The battery doors on our drone are 2 mm sheet, too soft round their quarter-turn latches. Reinforce the door there, on its outside.

Datum is the latch's axis, seen from outside:

- Barrel: 12 mm, with two upright flats 10.5 mm apart, which must keep it from turning
- Barrel head: 18 mm; door and reinforcement together must be 4 mm thick
- Door holes of 4.1 mm at 19 mm either side, 20 mm below the axis
- Vent holes begin 31.5 mm to either side; the door's top edge is 38 mm above

Inside, the latch's cam points up and hooks behind an edge 46 mm above the axis. Foam behind the door loads it there with 80 N, which tips the barrel with 3.7 N m. Rain and frequent use. 240 a year.

The barrel tips, so the sheet bends round its hole. A second layer, laid flat on the door, is the simplest cure. It is 2 mm 5052-H32, which makes the 4 mm grip with the door, and it is laser-cut in one go.

The cam's top is pulled inward, so above the axis the barrel's head presses this plate onto the door. That end needs no fastening; it only has to be long enough to spread the push. It tapers to 18 mm at 30 mm above the axis. Below, where the plate could lift, two 4 mm rivets hold it in the door's holes.

The foot is 62 mm wide, which keeps it half a millimetre off the vents, and ends 30 mm below the axis. The latch hole is 12.2 mm with flats 10.7 mm apart, so the barrel drops in and can't turn. All outside corners are rounded, since hands pass here at every battery change.

CAD program (build123d, mm):

```python
"""Door hasp, seen from outside: y points up, the latch's axis is at x = 0, y = -118, and the face on the door is at z = 0."""

import math
from functools import cache
from build123d import *

def sin(degrees):
    return math.sin(math.radians(degrees))


def tan(degrees):
    return math.tan(math.radians(degrees))


BOX_T = 2
HASP_W = 62
HASP_NECK = 18
HASP_FOOT = -148
HASP_SHOULDER = -88
HASP_RIVET = (19, -138)
TURN_Z = -118
TURN_D = 12
TURN_FLATS = 10.5


def outline(corners):
    """A face through corners (x, y) or (x, y, radius)."""
    points, edges, ends = [Vector(*c[:2]) for c in corners], [], []
    for k, (p, corner) in enumerate(zip(points, corners)):
        radius = corner[2] if len(corner) > 2 else 0
        a, b = (points[k - 1] - p).normalized(), (points[(k + 1) % len(points)] - p).normalized()
        half = a.get_angle(b) / 2
        back = radius / tan(half)
        ends.append((p + a * back, p + (a + b).normalized() * (radius / sin(half) - radius), p + b * back))
    for k, (start, middle, end) in enumerate(ends):
        if (start - ends[k - 1][2]).length > 1e-6:
            edges.append(Edge.make_line(ends[k - 1][2], start))
        if (end - start).length > 1e-6:
            edges.append(Edge.make_three_point_arc(start, middle, end))
    return Face(Wire(edges))


def both_sides(half):
    """Corners of the right half, bottom to top, completed by those of the left half."""
    return half + [(-x, *rest) for x, *rest in reversed(half)]


def holes(d, places):
    with Locations(*places):
        Circle(d / 2, mode=Mode.SUBTRACT)


RIVET_HOLE = 4.1


def latch_hole(y):
    """With two flats, which keep the latch's barrel from turning."""
    with BuildSketch(mode=Mode.PRIVATE) as hole:
        with Locations((y, TURN_Z)):
            Circle(TURN_D / 2 + 0.1)
            Rectangle(TURN_FLATS + 0.2, 2 * TURN_D, mode=Mode.INTERSECT)
    return hole.sketch


@cache
def make_door_hasp():
    with BuildPart() as hasp:
        with BuildSketch():
            add(outline(both_sides([(HASP_W / 2, HASP_FOOT, 5), (HASP_W / 2, HASP_FOOT + 14, 10), (HASP_NECK / 2, HASP_SHOULDER, 8)])))
            holes(RIVET_HOLE, [(y, HASP_RIVET[1]) for y in (HASP_RIVET[0], -HASP_RIVET[0])])
            add(latch_hole(0), mode=Mode.SUBTRACT)
        extrude(amount=BOX_T)
    return hasp.part


result = make_door_hasp()
```
